The upper half of a slide-in battery case for a toy aircraft. Datum: the pack's front end (y = 0), centre line (x = 0) and underside (z = 0); sizes in mm.

- Lower tray: 28 x 65, 1 thick walls, rim at z = 6; to be joined for good.
- Bay: 28.4 wide, ceiling at z = 12.2, open at the rear.
- Cell: 25 x 41.5 x 8, centred at y = 42, fixed to this part; it needs room below to swell.
- Charge board: 25.4 wide, y = 1.3 to 19.5, top at z = 2.8, resting on ledges; it must not lift. Its lamp, at x = -8, y = 13, must be visible.
- Front socket: 9 wide, top at z = 7.8.
- The tray's latch, 12 wide with its top at z = 1.6, sticks out 6.5 at the rear. It must rise 0.65 to release, but not be overbent. Above it the tray's rear wall is open, 13.3 wide.
- One hand draws the pack out.
- 200,000 a year.

The hand that releases the latch needs something to press against. A tab, 12 wide and 1.3 thick, therefore stands out above the latch by the same 6.5 mm, with a 0.9 lip, so finger and thumb pinch and pull in one move.

The rear wall drops below the rim to z = 2.75. It closes the gap over the latch and stops it after 1.15 mm, enough for the 0.65 release without overstraining its root.

The cell hangs from the ceiling at z = 11, so its free face looks down and can swell. Four ribs near the front reach down to the charge board, hold it on its ledges, and locate the lid sideways between the tray's walls before cementing. Lengthwise nothing locates it, so the cementing jig must hold the front ends of lid and tray flush. A notch clears the socket, and a 1.5 mm hole shows the lamp.

Walls are 1 mm in injection-moulded ABS, which cements well to a tray of the same plastic. The top edges have a 0.5 chamfer to lead the pack into its bay.

CAD program (build123d, mm):

```python
"""Battery lid, drawn where it lies in the aircraft: the brief's datum is at x = 0, y = -19, z = 17.2."""

from math import radians, tan
from build123d import *

WALL = 1.0
DRAFT = 0.6
TAIL_Y = 46
PACK_W = 28
PACK_Y = (-19, TAIL_Y)
PACK_Z = (17.2, 29.2)
PACK_SEAM = sum(PACK_Z) / 2
LATCH_W = 12
LATCH_T = 1.6
LATCH_Y = (33.5, 52.5)
LATCH_ROOM = 1.15
GRIP_T = 1.3
GRIP_LIP = (1.2, 0.9)
SOCKET = (9, 7, 5)
BOARD_T = 0.8
CHARGE_Y = (-17.7, 0.5)
CHARGE_Z = 19.2
CHARGE_LAMP_AT = (-8, -6)
SOCKET_Z = CHARGE_Z + BOARD_T
CUT = Mode.SUBTRACT


def shape(points, r=0, inset=0):
    """A polygon, drawn in by inset, with its corners rounded."""
    with BuildSketch() as sketch:
        with BuildLine():
            Polyline(*points, close=True)
        make_face()
        if inset:
            offset(amount=-inset, kind=Kind.INTERSECTION)
        if r:
            fillet(sketch.vertices(), r)
    return sketch.sketch


def rect(x0, x1, y0, y1, r=0):
    return shape([(x0, y0), (x1, y0), (x1, y1), (x0, y1)], r)


def pad(plan, z0, z1, angle=0):
    """The plan extruded from z0 to z1; it narrows on the way by the draft angle."""
    with BuildPart() as part:
        extrude(plan.moved(Pos(0, 0, z0)), z1 - z0, dir=(0, 0, 1))
        if angle:
            draft(part.faces().filter_by(lambda f: abs(f.normal_at().Z) < 0.01), Plane((0, 0, z0), z_dir=(0, 0, z1 - z0)), angle)
    return part.part


def along_x(section, x0, x1):
    """A section in (y, z), extruded from x0 to x1."""
    with BuildPart() as part:
        extrude(Plane.YZ.offset(x0) * section, x1 - x0, dir=(1, 0, 0))
    return part.part


def turned(profile):
    """A profile in (radius, z), revolved about z."""
    with BuildPart() as part:
        revolve(Plane.XZ * shape(profile), Axis.Z)
    return part.part


def pin(d, z0, z1, angle=DRAFT, tip=0, mouth=0):
    """A round boss or core pin, d across at z0. tip chamfers its far end, mouth flares its root."""
    way, r0, r1 = (1 if z1 > z0 else -1), d / 2, d / 2 - abs(z1 - z0) * tan(radians(angle))
    root = [(r0 + mouth, z0), (r0, z0 + way * mouth)] if mouth else [(r0, z0)]
    end = [(r1, z1 - way * tip), (r1 - tip, z1)] if tip else [(r1, z1)]
    return turned([(0, z0), *root, *end, (0, z1)])


def pair(part):
    """A feature of the left side, and its mirror image."""
    return [part, part.mirror(Plane.YZ)]


def pack_half(z, inset=0.0):
    with BuildPart() as half:
        add(pad(rect(-PACK_W / 2 + inset, PACK_W / 2 - inset, PACK_Y[0] + inset, PACK_Y[1] - inset, 1.6 - inset), PACK_SEAM, z + (inset if z < PACK_SEAM else -inset), DRAFT))
        if not inset:
            chamfer(half.faces().sort_by(Axis.Z)[0 if z < PACK_SEAM else -1].edges(), 0.5)
    return half.part


def grip_lip(z, way):
    """The ridge at the end of a tab, behind which a fingertip hooks."""
    return along_x(shape([(LATCH_Y[1] - GRIP_LIP[0] - 0.1, z), (LATCH_Y[1] - GRIP_LIP[0], z + way * GRIP_LIP[1]), (LATCH_Y[1] - 0.1, z + way * GRIP_LIP[1]), (LATCH_Y[1], z)]), -LATCH_W / 2, LATCH_W / 2)


def lid_notch():
    return pad(rect(-SOCKET[0] / 2 - 0.2, SOCKET[0] / 2 + 0.2, PACK_Y[0] - 2, PACK_Y[0] + 1.3), PACK_SEAM, SOCKET_Z + SOCKET[2] + 0.05, DRAFT)


ceiling = PACK_Z[1] - WALL
with BuildPart() as lid:
    add(pack_half(PACK_Z[1]))
    add([pack_half(PACK_Z[1], WALL), lid_notch()], mode=CUT)
    add(pad(rect(-LATCH_W / 2 - 0.5, LATCH_W / 2 + 0.5, TAIL_Y - WALL, TAIL_Y), PACK_SEAM, PACK_Z[0] + LATCH_T + LATCH_ROOM, DRAFT))  # closes the tray, and ends the latch's travel
    add([pad(rect(-LATCH_W / 2, LATCH_W / 2, TAIL_Y - WALL / 2, LATCH_Y[1]), PACK_SEAM, PACK_SEAM + GRIP_T), grip_lip(PACK_SEAM + GRIP_T, 1)])  # finger and thumb pinch this tab and the latch
    for y in (CHARGE_Y[0] + 1.5, CHARGE_Y[1] - 1.5):  # ribs that locate the lid sideways and hold the board down
        add(pair(pad(rect(10.8, PACK_W / 2 - WALL - 0.03, y - 0.6, y + 0.6), ceiling, SOCKET_Z + 0.02, DRAFT)))
        add(pair(pad(rect(12, PACK_W / 2 - WALL / 2, y - 0.5, y + 0.5), ceiling, PACK_SEAM, DRAFT)))
    with Locations(CHARGE_LAMP_AT):  # the charging lamp shines through here
        add(pin(1.5, ceiling, PACK_Z[1], angle=0), mode=CUT)

result = lid.part
```
